At its dock, a delivery robot drives a plastic contact block against sprung contacts. This part carries the block on the robot's base plate.

Datum: the base plate's top face, at the line of two M4 threads 28 mm apart; y points outward.
- The block's flat back stands upright at y = 35. It is 96 mm wide and 56 mm high, with its middle 63 mm above the plate, and takes two 2.9 mm tapping screws at that height, 30 mm apart.
- Cables leave the block's open back 33 mm left and right of the middle and need 4 mm of room round their centres.
- A plastic rim crosses in front: its inner wall is at y = 21 and rises 5 mm above the plate.
- A sensor occupies everything inward of y = -9.
- Load: the robot's rated thrust, 160 N, on the block's middle, pushing inward.
- 2,000 needed yearly.

The rim decides the shape. A plain angle with its upright at y = 35 would have a foot that runs straight through the rim's wall. So the foot stops short, a slanted web climbs over the rim, and the upright starts above it. That is one strip with two bends.

I take 4 mm S235, 46 mm wide. The push wants to tip the bracket about its heel, 8 mm behind the screws. The weakest section is across the two screw holes: 160 N x 63 mm / 99 mm³ = 102 MPa, under half of yield. The screws together see 160 x 63 / 8 = 1,260 N, which two M4 can take.

At 46 mm the edges stay 10 mm from the centres of the cables. The upright reaches the block's top edge and backs it over its whole height.

Laser cutting and two bends suit this quantity without a tool. Clearance holes of 4.5 and 3.4 mm take the screws, and the piece is zinc plated after bending.

CAD program (build123d, mm):

```python
"""Charge bracket."""

from build123d import *

BASE_Z = 30
BASE_T = 15
BASE_TOP = BASE_Z + BASE_T
CHARGE_FOOT, CHARGE_T = (14, 193), 4
BLOCK = (96, 56, 17)
BLOCK_Y = 228
BLOCK_Z = 108
BLOCK_BOSS = 15
CLEAR = {2: 2.4, 3: 3.4, 4: 4.5, 5: 5.5, 6: 6.6}  # ISO 273 clearance holes
SIDES = (1, -1)


def pair(x, y):
    return [(x, y), (-x, y)]


def upright(y):
    """The plane at y, with x across and z up; its normal points to -y."""
    return Plane.XZ.offset(-y)


def folded(path, thick, width, plane=Plane.YZ):
    """Sheet bent along the middle line path, with an inside radius of one thickness."""
    with BuildPart() as body:
        with BuildSketch(plane):
            with BuildLine():
                points = [Vector(p) for p in path]
                normals = [(b - a).normalized().cross(Vector(0, 0, 1)) for a, b in zip(points, points[1:])]
                mitres = [normals[0], *((a + b) / (1 + a.dot(b)) for a, b in zip(normals, normals[1:])), normals[-1]]
                turns = [1 if a.cross(b).Z > 0 else -1 for a, b in zip(normals, normals[1:])]
                faces = [[p + m * (side * thick / 2) for p, m in zip(points, mitres)] for side in SIDES]
                for side, face in zip(SIDES, faces):
                    FilletPolyline(*face, radius=[thick * (1.5 + side * turn / 2) for turn in turns])
                for end in (0, -1):
                    Line(faces[0][end], faces[1][end])
            make_face()
        extrude(amount=width / 2, both=True)
    return body.part


CHARGE_REACH = BLOCK_Y - CHARGE_FOOT[1] - CHARGE_T / 2
CHARGE_PATH = [(-8, CHARGE_T / 2), (12, CHARGE_T / 2), (CHARGE_REACH, 26), (CHARGE_REACH, BLOCK_Z - BASE_TOP + BLOCK[1] / 2)]

with BuildPart() as bracket:
    add(folded(CHARGE_PATH, CHARGE_T, 46))
    with Locations(*pair(CHARGE_FOOT[0], 0)):
        Hole(CLEAR[4] / 2)
    with Locations(upright(0)):
        with Locations(*pair(BLOCK_BOSS, BLOCK_Z - BASE_TOP)):
            Hole(CLEAR[3] / 2)

result = bracket.part
```
